Fifteen lines leave a robot's connector box through one hole in its floor. The box must stay sealed to IP65, and the lines must not pull on the plugs inside when the robot turns.

- Hole: 53 mm across, 16 mm deep, sharp-edged. Inside the box it opens on a flat ring 64 mm across. The part goes in from that side.
- Lines, outside diameters in mm: two of 12; one of 9; two of 8, one of them an air hose; two of 7; two of 6; four of 4.5; one of 4; one of 3.5. Their arrangement is free.
- The lines are drawn through before their contacts are fitted.
- Some oil and grease is present.
- 400 are needed a year.

One rubber plug can seal the hole and grip all fifteen lines, where fifteen separate glands wouldn't fit in 53 mm. NBR stands the oil. The part is pressed and cured in a two-part mould, which forms all the holes at once.

The body is 53.8 mm, 0.8 over its seat, and its last 2 mm taper to 52 so that it starts easily. A lip 59 across and 3 thick stops it on the flat ring. Each hole is 0.5 under its line and runs the full 19 mm, so it seals and holds by friction.

The two 12 mm leads sit in the middle, 15 apart, which leaves 3.5 mm of rubber between their holes. The other thirteen lie on a 39 mm circle. Their diameters add up to 76.5 of its 122.5 mm, so I share out the rest as even webs. The 9 mm lead comes nearest the rim and still has about 3 mm of rubber outside it.

CAD program (FreeCAD, mm):

```python
"""J1 grommet."""

import math
import FreeCAD as App
import Part
from FreeCAD import Vector


def polar(r, degrees):
    return r * math.cos(math.radians(degrees)), r * math.sin(math.radians(degrees))


GLAND_BORE = 53
GLAND_L = 16
AIR_HOSE = 8
POWER_LEADS, SIGNAL_LEADS, WRIST_LEAD, EJECTOR_LEAD, EARTH_LEAD = (12, 12, 9, 8), (7, 7, 6, 6), 4.5, 4, 3.5  # of J1 to J4, and the others
GROMMET_GRIP, GROMMET_TIGHT, GROMMET_LIP = 0.5, 0.8, 3  # a hole is this much under its lead, and the rim this much over its seat


def lead_ring(circle, start, leads):
    """(diameter, x, y) of leads on a circle, with even webs between them."""
    web = (math.pi * circle - sum(leads)) / len(leads)
    return [(d, *polar(circle / 2, start + math.degrees((sum(leads[:k]) + d / 2 + k * web) / (circle / 2)))) for k, d in enumerate(leads)]


J1_LEADS = [(POWER_LEADS[0], -7.5, 0), (POWER_LEADS[1], 7.5, 0),
            *lead_ring(39, 20, (AIR_HOSE, WRIST_LEAD, *POWER_LEADS[2:], WRIST_LEAD, EARTH_LEAD, *SIGNAL_LEADS[::-1], WRIST_LEAD, WRIST_LEAD, EJECTOR_LEAD))]
bore = GLAND_BORE
length = GLAND_L
leads = J1_LEADS

lip = Part.makeCylinder((bore + 6) / 2, GROMMET_LIP, Vector(0, 0, -GROMMET_LIP))
rim = Part.makeCylinder((bore + GROMMET_TIGHT) / 2, length - 2)
lead_in = Part.makeCone((bore + GROMMET_TIGHT) / 2, (bore - 1) / 2, 2, Vector(0, 0, length - 2))
plug = lip.multiFuse([rim, lead_in]).removeSplitter()

holes = [Part.makeCylinder((d - GROMMET_GRIP) / 2, length + GROMMET_LIP + 2, Vector(x, y, -GROMMET_LIP - 1)) for d, x, y in leads]
plug = plug.cut(holes)

result = plug
Part.show(result)
```
